We're welding a floor frame for a 300 kg trailer, and I need its front side rail; two per trailer, 60 a year, with one part for left and right.

Take the wall skin's face as x = 0, inboard positive, the rail's mid-length as y = 0, and the sill sheet below as z = 0. The floor sheet rests at z 50. The rail butts on a bulkhead at y -277.5 and is welded to an axle beam at y 277.5. Two cross members, 50 high with 2 mm walls, are welded to its inner side, centred at y -262.5 and 20; they'll be sawn to reach it. A lashing block, 45 high, is welded there too, centred at y -235. The skin is riveted to it with 4.8 mm blind rivets at z 18, y 0, ±110 and ±220, and the sill from below at x 15 and the same y. At 2 g the member at y 20 brings 0.7 kN down. Spray gets everywhere. Keep within 60 mm of the skin.

A standard rectangular tube, 30 x 50 x 2 in 6063-T6, gives flat faces for the floor, the skin, the sill and the welds. It is sawn to 555 mm and needs no other shaping. Its 2 mm wall matches the cross members', so the weld heats both sides alike.

Strength is ample. Even if the skin carried nothing, 0.7 kN at mid-length would give 700 x 555 / 4 = 97 N m, or about 27 MPa at the rivet holes.

The rivet holes are 5.1 mm and go through one wall only. They are drilled through the sheets' holes after welding, because the frame will have moved by then. The pattern is symmetrical, so for the other side the rail just turns end for end.

Spray gets in where the rail only butts on the bulkhead, and the sill's rivets fill all five holes in its underside, so these can't drain it. Two 6 mm drain holes therefore go through its inner wall, at z 6 and y ±150, clear of the cross members and the lashing block. Their lower edges lie 1 mm above the tube's floor, so no more than that stays in when the trailer stands level. The load's moment there is less than half of that at mid-length.

CAD program (FreeCAD, mm):

```python
"""Front rail."""

import FreeCAD as App
import Part
from FreeCAD import Vector

RIVET_IN = 18
NOTCH_FRONT = 410
RIVET_HOLE = 5.1
BEAM = 30
BEAM_H = 50
BEAM_WALL = 2
AXLE_BEAM_Y = 990
RAILS = {"Front rail": (NOTCH_FRONT, AXLE_BEAM_Y - BEAM_H / 2, 110)}  # from, to, rivet pitch
RAIL_RIVET_YS = {name: [(start + end) / 2 + k * pitch for k in range(-2, 3)] for name, (start, end, pitch) in RAILS.items()}


def holes(piece, points, direction, d, depth):
    """The piece with holes from the points, to a depth along the direction."""
    return piece.cut([Part.makeCylinder(d / 2, depth, p, direction) for p in points])


def rounded_bar(w, h, r, length):
    bar = Part.makeBox(w, length, h, Vector(-w / 2, -length / 2, -h / 2))
    return bar.makeFillet(r, [e for e in bar.Edges if e.BoundBox.YLength > length / 2])


def box_section(w, h, wall, length):
    outer = rounded_bar(w, h, wall + 0.5, length)
    return outer.cut(rounded_bar(w - 2 * wall, h - 2 * wall, 0.5, length))


def floor_rail(name):
    """About its middle, with x outboard: the skin lies at x = 15, the underside at z = -25. Turned end for end, it serves the other side."""
    start, end, _ = RAILS[name]
    ys = [y - (start + end) / 2 for y in RAIL_RIVET_YS[name]]
    rail = box_section(BEAM, BEAM_H, BEAM_WALL, end - start)
    rail = holes(rail, [Vector(BEAM / 2, y, RIVET_IN - BEAM_H / 2) for y in ys], Vector(-1, 0, 0), RIVET_HOLE, 5)
    return holes(rail, [Vector(0, y, 5 - BEAM_H / 2) for y in ys], Vector(0, 0, -1), RIVET_HOLE, 5)  # for the sill's rivets


def make_front_rail():
    rail = floor_rail("Front rail")
    return holes(rail, [Vector(5 - BEAM / 2, y, 6 - BEAM_H / 2) for y in (-150, 150)], Vector(-1, 0, 0), 6, 5)  # drains in the inner wall, as the sill's rivets fill the holes below


result = make_front_rail()
Part.show(result)
```
